- Job: joins the two side rails of a trailed harrow's frame. The front one also anchors the lift ram.
- Rails: inner faces 800 mm apart, 120 mm high. Datum: the rails' top face, midway between them.
- Ram: two 12 mm lugs stand on the front member at datum height, centred 71 mm either side of the middle. Their feet are 90 mm long, fore and aft.
- Load: the ram pushes horizontally, along the rails, with up to 102 kN, 40 mm above the datum.
- Room: gang beams swing below, so nothing may hang lower than the rails.
- Outdoors, in mud and rain.
- One piece must serve both front and rear: 400 a year.

The ram both bends and twists this member, so I want a closed section; an open channel would twist far more. I take 110 × 110 × 6 mm square tube in S355, sawn to 800 mm and welded between the rails.

Treated as simply supported, it bends by 51 kN × 329 mm = 16.8 kN·m. With its rounded corners the tube has about 78 cm³, which gives 215 MPa. The push acts 95 mm above the tube's middle, so each half also carries 4.8 kN·m of twist, about 37 MPa in shear. Both are well below yield.

The 10 mm corners leave a flat exactly 90 mm wide for the lug feet. With its top level with the rails, the tube ends 10 mm above their underside, so the lower weld does not hang below them. Plain square ends and no holes let the same piece fit front and rear.

The part in CadQuery (millimetres):

```python
"""Cross member. x runs along the tube from its end at the left rail; y and z start at the tube's middle, 55 mm below the rails' top face."""

import cadquery as cq

WALL, TUBE_R = 6, 10
FRAME_W = 1080
RAIL_W = 140
RAIL_IN = FRAME_W / 2 - RAIL_W
BEAM = 110  # square tube of the cross members and gang beams
w = BEAM
h = BEAM
length = 2 * RAIL_IN

tube = cq.Workplane("YZ").rect(w, h).extrude(length).edges("|X").fillet(TUBE_R)
bore = (
    cq.Workplane("YZ")
    .rect(w - 2 * WALL, h - 2 * WALL)
    .extrude(length)
    .edges("|X")
    .fillet(TUBE_R - WALL)
)

result = tube.cut(bore)
```
